We need the front half of the outer cover for a robot's round base. Heights are from the floor, angles from straight ahead. Bumper and light strips are curved to a 250 mm radius, and the floor plate inside has a 247 mm radius at 26 mm height. A skirt's hem hangs at 276.5 mm, and a like cover closes the rear half. A laser scanner looks out between 192 and 240 mm over ±84.5°. Below that opening sits a sensor block, 127.4 mm wide at the top and 89.4 mm at its foot at 158.3 mm; its sides run straight back. Light strips 18 mm high start at 164 mm and run from 15.3° to 76° on both sides; from 170 mm up, their ends toward the middle slope away from it, by 6.5 mm at the top. Three 50 × 25 mm round-ended range sensors sit at 255 mm, at 0° and ±55°. The bumper's 2.5 mm cable enters at 12° to the robot's left, 37 mm up. Indoor knocks; 100 a year.

A half cylinder is curved one way only, so it needs no forming mould. A 3 mm ABS sheet is laser-cut flat with every opening, then bent hot over a drum. The developed length is π × 248.5 = 780 mm, and the bend strains the skin by only 1.5 / 248.5 = 0.6%, so the openings keep their shape.

The shell runs from 25 to 275 mm, which leaves 1.5 mm under the skirt's hem. The openings for lights and range sensors are 0.15 mm larger all round, and the cable gets a 5 mm hole. At the middle of the sheet, the sensor block's opening leaves about 0.4 mm beside the block's top and under its foot, and 1.2 mm beside the foot. Its edges are square to the curved sheet, so at the block's top corners the gap narrows to 0.1 mm at the sheet's inner face.

The scanner's slot nearly cuts the shell in two: only 24 mm of sheet joins top and bottom at each end, and 2.4 mm remains under each range sensor. The sheet must be handled with care until the parts behind it are bonded in and stiffen it.

The model, in CadQuery:

```python
"""Front shell."""

import math
import cadquery as cq

BASE_R, SHELL_T, SHELL_TOP = 250, 3, 275
PLATE_T = 6.35  # steel plates of the frame
FLOOR_Z = 26
FLOOR_TOP = FLOOR_Z + PLATE_T
SLOT_Z = 192
SLOT_TOP = 240
SLOT_ANGLE = 84.5
POD_HALF, POD_FOOT, POD_Z = 64, 45, 158
SONAR, SONAR_Z, SONAR_ANGLES = (50, 25), 255, (-55, 0, 55)
STRIP_Z, STRIP_H, STRIP_ANGLES = 164, 18, (15.3, 76)


def round_base(angle, z, above=2):
    """A place on the base's outside, so many degrees from the front."""
    a = math.radians(angle)
    out = (math.sin(a), -math.cos(a), 0)
    plane = cq.Plane(origin=(BASE_R * out[0], BASE_R * out[1], z), xDir=(math.cos(a), math.sin(a), 0), normal=out)
    return cq.Workplane(plane).workplane(offset=above)


def arc_band(inner, outer, z0, z1, a0, a1):
    """A piece of a hoop, between two angles from the front."""
    return (
        cq.Workplane("XZ")
        .moveTo(inner, z0)
        .rect(outer - inner, z1 - z0, centered=False)
        .revolve(a1 - a0, (0, 0), (0, 1))
        .rotate((0, 0, 0), (0, 0, 1), a0 - 90)
    )


def strip_shape(s, inner, outer, grow=0.0):
    """A light strip, or its opening; the end toward the middle leans."""
    (first, last), turn = STRIP_ANGLES, math.degrees(grow / BASE_R)
    a0, a1 = sorted((s * (first - 1), s * (last + turn)))
    strip = arc_band(inner, outer, STRIP_Z - grow, STRIP_Z + STRIP_H + grow, a0, a1)
    nose = (
        round_base(s * first, STRIP_Z + STRIP_H / 2)
        .polyline([(-s * 20, -12), (-s * grow, -12), (-s * grow, -3), (s * (7 - grow), 10 + grow), (-s * 20, 10 + grow)])
        .close()
        .extrude(-16)
    )
    return strip.cut(nose)


def pod_opening(grow):
    """Its edges are square to the shell, as the laser leaves them."""
    half = [(POD_FOOT + grow, POD_Z - grow), (POD_HALF + grow, SLOT_Z - grow / 2), (POD_HALF + grow, SLOT_Z + 1)]
    corners = half + [(-x, z) for x, z in reversed(half)]

    def ring(r):
        y = -r * math.sqrt(1 - (POD_HALF / BASE_R) ** 2)
        return cq.Wire.makePolygon([cq.Vector(x * r / (BASE_R - 1.5), y, z) for x, z in corners], close=True)

    return cq.Workplane(obj=cq.Solid.makeLoft([ring(BASE_R - 14), ring(BASE_R + 14)], True))


def make_front_shell():
    shell = arc_band(BASE_R - SHELL_T, BASE_R, FLOOR_Z - 1, SHELL_TOP, -89.95, 89.95)
    shell = shell.cut(arc_band(BASE_R - 6, BASE_R + 1, SLOT_Z, SLOT_TOP, -SLOT_ANGLE, SLOT_ANGLE))
    for s in (1, -1):
        shell = shell.cut(strip_shape(s, BASE_R - 6, BASE_R + 1, 0.15))
    for a in SONAR_ANGLES:
        shell = shell.cut(round_base(a, SONAR_Z).slot2D(SONAR[0] + 0.3, SONAR[1] + 0.3).extrude(-16))
    shell = shell.cut(pod_opening(0.15))
    # the hole for the bumper's leads
    return shell.cut(round_base(12, FLOOR_TOP + 5).circle(5 / 2).extrude(-16))


result = make_front_shell()
```
